Two sealed angular contact bearings, 15 × 32 × 9 mm, sit back to back in a 32 mm bore and hold a ball screw. This ring keeps their outer rings apart. The bore is 25 mm deep, so 7 mm remain for the ring and for the spigot of the retainer that clamps the pair. The outer rings' flat faces run from 28.3 to 32 mm diameter, with the seals 0.3 mm below them. A second spacer, 20 mm in diameter, turns with the shaft inside this one, and is ground to the same width. The screw's peak pull of 4,050 N passes from one outer ring to the other through the ring. Each robot has two such bearing seats, which makes 240 rings a year.

Back to back, the loaded bearing pushes its outer ring against the other one, so this ring carries the full 4,050 N. The retainer's four M4 screws squeeze it too, with about 3,000 N each, so it bears up to 16,050 N in all. It touches the bearing faces between 28.3 and 31.8 mm diameter, about 167 mm², which gives 96 MPa. C45 yields above 300 MPa, so it takes that without hardening.

What matters is that both faces are flat and parallel, because an error there tilts the bearings and changes their preload. The ring is turned, then its faces are ground, and the inner spacer is ground to match its width. It is 2 mm wide, which leaves 5 mm of the bore for the retainer.

The outside is 31.8 mm, so the ring drops into the 32 mm bore and doesn't locate anything. The 27 mm bore clears the turning spacer by 3.5 mm all round. It overhangs the seals slightly, but they lie 0.3 mm deeper and stay free.

The part in build123d (millimetres):

```python
"""Spacer ring."""

from build123d import *

BEARING_D = 32
RING_W = 2
RETAINER_BORE = 27


def outline(points, mode=Mode.ADD):
    """A polygon through the points, whichever way round they run."""
    area = sum(a[0] * b[1] - b[0] * a[1] for a, b in zip(points, [*points[1:], points[0]]))
    Polygon(*(points if area > 0 else points[::-1]), align=None, mode=mode)


def turned(profile):
    """The half section of a round piece, from (diameter, z) points."""
    with BuildSketch(Plane.XZ, mode=Mode.PRIVATE) as section:
        outline([(d / 2, z) for d, z in profile])
    return section.sketch


def sleeve(outer, bore, length):
    with BuildPart() as ring:
        revolve(turned([(bore, 0), (outer, 0), (outer, length), (bore, length)]), Axis.Z)
    return ring.part


SPACER_RING = (BEARING_D - 0.2, RETAINER_BORE, RING_W)

result = sleeve(*SPACER_RING)
```
